A camera housing tilts on two fixed shafts, one at each end; a cable enters through one of them. Design that shaft so that a single drawing serves both ends.

Measure inward from the inner face of the fixed end plate. The plate is 6 mm thick with a 16 mm hole and three M4 clearance holes on a 27 mm circle. Between plate and turning cap there is 6 mm of room, 38 across. Then come a 16 mm plain bush and two O-rings for a 16 mm shaft. A ball bearing, 12 mm bore, lies from 21 to 29. From 33.5 to 49 a gear is fixed to the shaft and must not slip at 4 N m.

The cable's fitting is pushed in from outside; it is 8 mm across, 6 long, and sealed by an O-ring. Six thin wires go on inward. The other shaft has no cable; a test plug with the same 8 mm stub and O-ring closes it. Sea pressure is 3.0 MPa.

Seals rub on this shaft in standing sea water, where anodising would wear through. So it is 316, turned from bar.

The flange is 36 across and 5 thick, which leaves 1 mm to the cap, and has three M4 threads plus a 16 mm spigot through the plate. The running part is 15.96 mm. At 21 mm it steps down to a 12 mm k5 seat. That shoulder passes the sea's thrust, π × 7.98² × 3.02 = 604 N, to the bearing.

The last 16 mm have a flat, 5 mm from the axis, so the gear is held by shape. A 7 mm bore leads the wires through and leaves 1.5 mm under the flat, ample for 4 N m. The outer mouth is 8 mm and 7 deep for the cable's fitting or, at the other end, for the plug, without which the sea would enter through the bore.

The end without a gear keeps its flat; that costs less than a second drawing.

The part in build123d (millimetres):

```python
"""Trunnion. z = 0 is the end plate's inner face; inward is -z."""

import math
from build123d import *

DOWN = (0, 0, -1)
EDGE_BREAK = 0.3  # on cut edges that a hand meets
BREAK = -EDGE_BREAK


def circle_of(radius, count, first=0):
    return [(radius * math.cos(a), radius * math.sin(a)) for a in (math.radians(first + k * 360 / count) for k in range(count))]


BAR_D = 16
CAMERA_HALF = 127
TILT_BEARING = -14
WIRE_WAY_D = 7
END_PLATE_X, END_PLATE_T = 134, 6
TRUNNION_END = -49
TRUNNION_FLAT = 5
TRUNNION_FLAT_LENGTH = 16
TRUNNION_SCREWS = circle_of(13.5, 3, 90)
TRUNNION_SHOULDER = CAMERA_HALF + TILT_BEARING - END_PLATE_X
TRUNNION_SEAT_R = 6.005
TRUNNION = [(WIRE_WAY_D / 2, TRUNNION_END, BREAK), (TRUNNION_SEAT_R, TRUNNION_END, -0.5), (TRUNNION_SEAT_R, TRUNNION_SHOULDER), (7.98, TRUNNION_SHOULDER, -0.6), (7.98, -5), (18, -5, BREAK), (18, 0, BREAK),
            (7.98, 0), (7.98, END_PLATE_T, BREAK), (4, END_PLATE_T, -0.5), (4, -1), (WIRE_WAY_D / 2, -1.5)]


def outline(corners, plane=Plane.XY):
    """The face inside the corners, rounded and chamfered as they say."""
    with BuildSketch() as sketch:
        with BuildLine():
            Polyline(*[corner[:2] for corner in corners], close=True)
        make_face()
        for u, v, size in (corner for corner in corners if len(corner) == 3):
            vertex = sketch.vertices().sort_by_distance((u, v, 0))[0]
            if size > 0:
                fillet(vertex, size)
            else:
                chamfer(vertex, -size)
    return plane * sketch.sketch


def half_section(corners):
    return outline(corners, Plane.XZ)


def level(spots, z):
    return [(x, y, z) for x, y in spots]


def cut_holes(corners, spots, way):
    with BuildPart() as cutter:
        revolve(half_section(corners), Axis.Z)
    add([Plane(spot, z_dir=way) * cutter.part for spot in spots], mode=Mode.SUBTRACT)


def drill(spots, way, d, depth):
    """Plain holes from each spot."""
    cut_holes([(0, 0), (d / 2, 0), (d / 2, depth), (0, depth)], spots, way)


with BuildPart() as trunnion:
    revolve(half_section(TRUNNION), Axis.Z)
    drill(level(TRUNNION_SCREWS, 0), DOWN, 4, 5)  # M4
    with Locations((0, TRUNNION_FLAT, TRUNNION_END)):
        Box(BAR_D, 2, TRUNNION_FLAT_LENGTH, align=(Align.CENTER, Align.MIN, Align.MIN), mode=Mode.SUBTRACT)  # holds the gear

result = trunnion.part
```
